On a toy syringe, this is the finger grip at the open end of the barrel. It also keeps the plunger in.

- Barrel: 19.9 mm across outside; its mouth is coned out to 14.5 mm. The flange is fixed to this end for good.
- Plunger: a 7.9 mm rod runs out through the flange. Inside is a 12 mm piston, outside a 21 mm button, with 34 mm of rod between them. Both should stop against the flange, after a stroke of at least 25 mm.

A child may pull the button with 90 N, which drives the piston against the flange from inside. The rod has to slide freely and stay in line with the barrel. If the flange ever came loose, it shouldn't fit a 31.7 mm gauge. 10,000 a year.

The rod and the barrel must share an axis, so the socket and the guide hole are turned in one chucking. The material is beech, painted red, with the glue faces bare.

The disc is 34 mm across. That is larger than the 31.7 mm gauge, and it leaves 7 mm on each side of the barrel for the fingers.

It is 8 mm thick, and a 20 mm socket takes the barrel for half of that. The remaining 4 mm floor is the stop for both piston and button, and sets the stroke at 34 - 4 = 30 mm. A 90 N pull loads the socket's glued wall with 90/(π x 20 x 4) = 0.36 MPa.

The guide hole is 8.5 mm, loose enough for the rod to slide, and still small enough for the 12 mm piston to land on a ring of wood. Both outer edges are rounded by 1 mm.

CAD program (OpenSCAD, mm):

```openscad
// Syringe flange.

$fn = 96;

EDGE = 1;
RUN = 0.5;
BARREL_D = 20;
FLANGE_D = 34;
FLANGE_T = 8;
PLUNGER_D = 8;

eps = 0.01;

// A round body on z = 0 with rounded ends.
module flange() {
    rotate_extrude()
        hull() {
            square([FLANGE_D / 2 - EDGE, FLANGE_T]);
            for (z = [EDGE, FLANGE_T - EDGE])
                translate([FLANGE_D / 2 - EDGE, z])
                    circle(r = EDGE);
        }
}

difference() {
    flange();

    // Plunger hole
    translate([0, 0, -eps])
        cylinder(d = PLUNGER_D + RUN, h = FLANGE_T + 2 * eps);

    // Barrel seat
    translate([0, 0, FLANGE_T / 2])
        cylinder(d = BARREL_D, h = FLANGE_T / 2 + eps);
}
```
